We need 3,000 crankshafts a year for a 3.5 cc two-stroke that draws its mixture through the shaft. Measure x rearward from the cylinder axis, in mm.

Bearings: 7 bore at x −44 to −38, which locates the shaft, and 12 bore at −16.5 to −10.5. Between them the case is bored 12.03, with an intake slot on top, 8 wide, from x −32.2 to −27.8. Intake should open for about 200° and shut about 55° after top dead centre. The shaft turns anticlockwise, seen from the front.

The connecting rod is 4 wide, centred on x 0, with a 5.01 bore, chamfered 0.3 at its front end to clear the crankpin's root; stroke 16. Behind it a cover stands at x 2.4. The case chamber is 25 in diameter from x −10.5 back, and the piston skirt comes down to 11.5 from the shaft axis.

In front, a flywheel and collet of 7 bore are held by a 1/4-28 UNF nut, all within x −75. Peak rod force is 866 N; 0.43 N m at 28,000 rpm, in oiled fuel.

The rod can only go on from behind, so the crankpin is overhung. At 4.97 diameter, with a 0.5 root radius, bending where the radius ends is 866 × 1.8 / 12.05 = 129 MPa. The pin must also resist wear, so the shaft is 16MnCr5: turned and milled soft with grinding stock, case-hardened except on the thread, then ground.

An 8.5 passage in the 11.97 journal leaves a 1.7 wall. The window is cut flat, 3.2 from the axis, and spans 115°. The slot adds 84°, so intake lasts 199°. Set 45° ahead of the crankpin in the direction of turning, it shuts 54° after top dead centre.

The counterweight's radius is 11, which clears the skirt by 0.5. The front seat is 7.005, a light press against a shoulder. The rear seat is 11.995 and slides, with 0.1 between shoulder and bearing, so the two bearings can't be forced against each other as the case grows. A 1.6 groove lets the thread run out.

The part in CadQuery (millimetres):

```python
"""Crankshaft. Along z, with the crankpin on +y."""

from math import radians, tan
import cadquery as cq

PLAY = 0.03
THROW = 8
CRANKPIN_D = 5
CRANKPIN_R = 0.5
ROD_W = 4
WEB_D, WEB_FRONT, WEB_BACK, CRANKPIN_END = 22, -9, -2.3, ROD_W / 2
WEB_FLANK, WEB_FLANK_R = [(2.6, 12.5), (8.2, -1), (14, -2.5)], 3.2
JOURNAL_D, PASSAGE_D, PASSAGE_END = 12, 8.5, -33
WINDOW_X, WINDOW_L, WINDOW_FLOOR, WINDOW_R, WINDOW_LEAD = -29.6, 6.4, 3.2, 0.5, 45
SHAFT_D, SHAFT_TIP, SHAFT_STEP, CENTRE_D = 7, -70.5, -59, 2.8
SHAFT_THREAD = 6.35
SHAFT_RELIEF = 1.6  # a groove where the thread runs out
FRONT_BEARING = (7, 19, 6, 10.8)
NOSE_X = -44
REAR_BEARING, CHAMBER_X = (12, 24, 6, 15.8), -10.5
FRONT_SEAT_X, REAR_SEAT_X = NOSE_X + FRONT_BEARING[2], CHAMBER_X - REAR_BEARING[2]
RING_FIT, END_PLAY = 0.005, 0.1  # the shaft is k5 in the front bearing, which locates it, and slides (h5) in the rear one
RELIEF = 0.5

SHAFT_PROFILE = [(CENTRE_D, SHAFT_TIP),
                 (5.2, SHAFT_TIP), (SHAFT_THREAD, SHAFT_TIP + 0.6), (SHAFT_THREAD, SHAFT_STEP - SHAFT_RELIEF), (5.2, SHAFT_STEP - SHAFT_RELIEF),
                 (5.2, SHAFT_STEP), (SHAFT_THREAD, SHAFT_STEP), (SHAFT_D - PLAY, SHAFT_STEP + 0.3), (SHAFT_D - PLAY, NOSE_X),
                 (SHAFT_D + RING_FIT, NOSE_X), (SHAFT_D + RING_FIT, FRONT_SEAT_X), (10, FRONT_SEAT_X), (JOURNAL_D - PLAY, FRONT_SEAT_X + 1),
                 (JOURNAL_D - PLAY, REAR_SEAT_X - RELIEF), (JOURNAL_D - RING_FIT, REAR_SEAT_X - RELIEF), (JOURNAL_D - RING_FIT, CHAMBER_X + END_PLAY),
                 (14, CHAMBER_X + END_PLAY), (14, WEB_FRONT), (WEB_D, WEB_FRONT), (WEB_D, WEB_BACK)]

# turned shape, with the centre hole in its tip
shaft = (
    cq.Workplane("XZ")
    .moveTo(0, SHAFT_TIP + CENTRE_D / 2 / tan(radians(30)))
    .polyline([(d / 2, z) for d, z in SHAFT_PROFILE] + [(0, WEB_BACK)], includeCurrent=True)
    .close()
    .revolve(360, (0, 0, 0), (0, 1, 0))
)

# what is left is the counterweight
flank = (
    cq.Workplane("XY", origin=(0, 0, WEB_FRONT))
    .polyline(WEB_FLANK + [(WEB_D, WEB_D)])
    .close()
    .extrude(WEB_BACK - WEB_FRONT)
    .edges(cq.selectors.NearestToPointSelector((*WEB_FLANK[1], (WEB_FRONT + WEB_BACK) / 2)))
    .fillet(WEB_FLANK_R)
)
shaft = shaft.cut(flank).cut(flank.mirror("YZ"))

crankpin = (
    cq.Workplane("XY", origin=(0, THROW, WEB_BACK))
    .circle((CRANKPIN_D - PLAY) / 2)
    .extrude(CRANKPIN_END - WEB_BACK)
)
shaft = (
    shaft.union(crankpin)
    .edges(cq.selectors.NearestToPointSelector((0, THROW, WEB_BACK)))
    .fillet(CRANKPIN_R)
)

passage = (
    cq.Workplane("XY", origin=(0, 0, PASSAGE_END))
    .circle(PASSAGE_D / 2)
    .extrude(WEB_BACK - PASSAGE_END)
)
window = (
    cq.Workplane("YZ")
    .center(WINDOW_FLOOR + JOURNAL_D / 2, WINDOW_X)
    .rect(JOURNAL_D, WINDOW_L)
    .extrude(JOURNAL_D, both=True)
    .edges("|X")
    .fillet(WINDOW_R)
    .rotate((0, 0, 0), (0, 0, 1), -WINDOW_LEAD)
)

result = shaft.cut(passage).cut(window)
```
